**Lower bearing and closing piece for a boat seat's swivel hub**

Datum: the hub's foot face, on the post's axis; up is positive.

- Post: 60 mm turned aluminium, running right through.
- Hub: cast bore, 80 mm at the foot, narrowing 1.5° a side; ceiling at 32 mm. The foot's outline is an 87 mm circle with a boss 40 mm wide that ends 51.5 mm from the axis. Two 2.3 mm holes, 9 mm deep, lie 39 mm either side of the axis, square to the boss. They are in cast pillars that stand in the bore, 6.6 mm thick at the foot and 8.3 mm at the ceiling.
- Brake shoe, toward the boss: 31.5 mm tall, 26.6 mm wide, 31.6 mm across its wings from 29.6 mm outward. It moves 0.7 mm inward and must not fall out while the post is absent.
- Loose nut in the boss, for the stud of the brake's knob, 37.6 to 46 mm out; its lowest corner is at 3.8 mm and must not drop.
- Fixed collar 5 mm below the foot when the seat is at its lowest. Its neck is 71 mm across; outside that, 11 mm below the foot are free.
- Loads: 1.7 kN sideways; 2.5 kN from the brake.
- Salt, rain; 12,000 a year.

The post must turn in this part, and the brake must squeeze the post against it. A moulded acetal liner gives a dry bearing and shapes all the pockets in one piece.

The sleeve is 31 mm tall with a 3 mm wall, which draft thins to 2.4 mm at the top. Its 60.3 mm bore leaves 0.3 mm of play at the foot. Draft opens the bore to 60.9 mm at the top, so the post bears near the foot first. If the 3 mm floor alone took the side load and the brake's reaction together, the pressure would be (1,700 + 2,500) / (60 × 3) = 23 MPa, about a third of acetal's yield stress of some 65 MPa. Nine ribs, 2.5 mm thick, centre the sleeve in the larger cast bore without a thick wall that would sink.

Toward the boss the sleeve opens into a T-slot. Its lips catch the shoe's wings, so the shoe can move in to clamp but can't drop into an empty bore.

The floor is 3 mm thick and stays 2 mm clear of the collar. A low rib on it keeps the nut up. A 2.3 mm rim wraps the lowest 6 mm of the hub, and because it follows the boss, the liner can't turn. Two tapping screws through the floor hold it. Their heads are 2.2 mm high, but pass 0.7 mm outside the collar's neck.

The model, in CadQuery:

```python
"""Hub liner. The hub's foot stands on z = 0; the rim wraps that foot, and the ribs centre the sleeve in the hub's bore."""

from math import hypot, radians, sqrt, tan
import cadquery as cq

DRAFT, CAST_DRAFT = 0.5, 1.5  # degrees: mouldings, die castings
SLOPE, CAST_SLOPE = tan(radians(DRAFT)), tan(radians(CAST_DRAFT))
WALL = 3
RIB = 2.5
POST_D = 60
BEARING_PLAY = 0.3  # on the diameter, in the swivel's two acetal bearings
GUIDE_BORE = POST_D + BEARING_PLAY
HUB_R = 43.5
HUB_H = 32
KNOB_H = 13
BOSS_X = 51.5
BOSS_W = 40
HUB_BORE = 80
NUT_X = 46
NUT_H = 8.4
NUT_ROOM = 9.5
RIM_H, RIM_T = 9, 2.3
LINER_RIBS = 9
LINER_SCREWS = [(0, -39), (0, 39)]
SHOE_W = 26.6
WING_W = 31.6
WING_X = 29.6
SHOE_TRAVEL = 0.7


def hub_plan(grow=0, z=0):
    """The hub's foot with the knob's boss along +X."""
    r, x, y = HUB_R + grow, BOSS_X + grow, BOSS_W / 2 + grow
    # centre of the 4 mm fillet between the foot and the boss
    fillet_y = BOSS_W / 2 + 4
    fillet_x = sqrt((HUB_R + 4) ** 2 - fillet_y**2)
    touch_x, touch_y = (c * r / (HUB_R + 4) for c in (fillet_x, fillet_y))
    return (
        cq.Workplane("XY", origin=(0, 0, z))
        .moveTo(touch_x, touch_y)
        .threePointArc((-r, 0), (touch_x, -touch_y))
        .tangentArcPoint((fillet_x, -y), relative=False)
        .lineTo(BOSS_X - 6, -y)
        .tangentArcPoint((x, 6 - BOSS_W / 2), relative=False)
        .lineTo(x, BOSS_W / 2 - 6)
        .tangentArcPoint((BOSS_X - 6, y), relative=False)
        .lineTo(fillet_x, y)
        .tangentArcPoint((touch_x, touch_y), relative=False)
        .close()
        .val()
    )


def hub_prism(grow, z, angle):
    """The hub's plan, RIM_H high, with walls that lean in by the angle (out, if negative)."""
    top = grow - RIM_H * tan(radians(angle))
    return cq.Workplane(obj=cq.Solid.makeLoft([hub_plan(grow, z), hub_plan(top, z + RIM_H)], True))


height, bore, reach = HUB_H - 1, GUIDE_BORE / 2, HUB_BORE / 2 - 0.05
lean = height * SLOPE

# a T-slot, whose lips keep the shoe out of the bore while the hub is off the post
# drawn at its wide top end
slot = (
    cq.Workplane("XY", origin=(0, 0, height))
    .moveTo(HUB_R / 2, 0)
    .rect(HUB_R + 2 * lean, SHOE_W + 0.6 + 2 * lean)
    .extrude(-height, taper=DRAFT)
    .moveTo(WING_X - SHOE_TRAVEL + HUB_R / 2, 0)
    .rect(HUB_R + 2 * lean, WING_W + 0.6 + 2 * lean)
    .extrude(-height, taper=DRAFT)
)

sleeve = (
    cq.Workplane(obj=cq.Solid.makeCone(bore + WALL, bore + WALL - lean, height))
    .polarArray(bore + 1 + 12 / 2, 45, 270, LINER_RIBS)
    .rect(12, RIB)
    .extrude(height, taper=DRAFT)
    .moveTo(HUB_R / 2, 0)
    .rect(HUB_R, WING_W + 0.6 + 2 * WALL)  # cheeks beside the shoe
    .extrude(height, taper=DRAFT)
    .intersect(cq.Workplane(obj=cq.Solid.makeCone(reach, reach - height * CAST_SLOPE, height)))
    .cut(slot)
)
# the upright inside corners: at the feet of the ribs and cheeks, and behind the T-slot's lips
sleeve = (
    sleeve.edges()
    .filter(
        lambda e: abs(e.Center().z - height / 2) < 1
        and bore + 2 < hypot(e.Center().x, e.Center().y) < bore + 4
    )
    .fillet(0.8)
)

# keeps the nut in line while the knob is out
nut_rib = (
    cq.Workplane("XY")
    .moveTo(NUT_X - 0.5 - NUT_H / 2, 0)
    .rect(NUT_H, RIB)
    .extrude(KNOB_H - NUT_ROOM, taper=1)
)
post = cq.Workplane(
    obj=cq.Solid.makeCone(
        bore, bore + (height + WALL) * SLOPE, height + WALL, cq.Vector(0, 0, -WALL)
    )
)
screws = cq.Workplane("XY", origin=(0, 0, -WALL)).pushPoints(LINER_SCREWS).circle(1.8).extrude(WALL)

liner = (
    hub_prism(RIM_T + 0.3, -WALL, 1)
    .cut(hub_prism(0.3, 0, -1))
    .union(sleeve)
    .union(nut_rib)
    .cut(post)
    .cut(screws)
)

result = liner
```
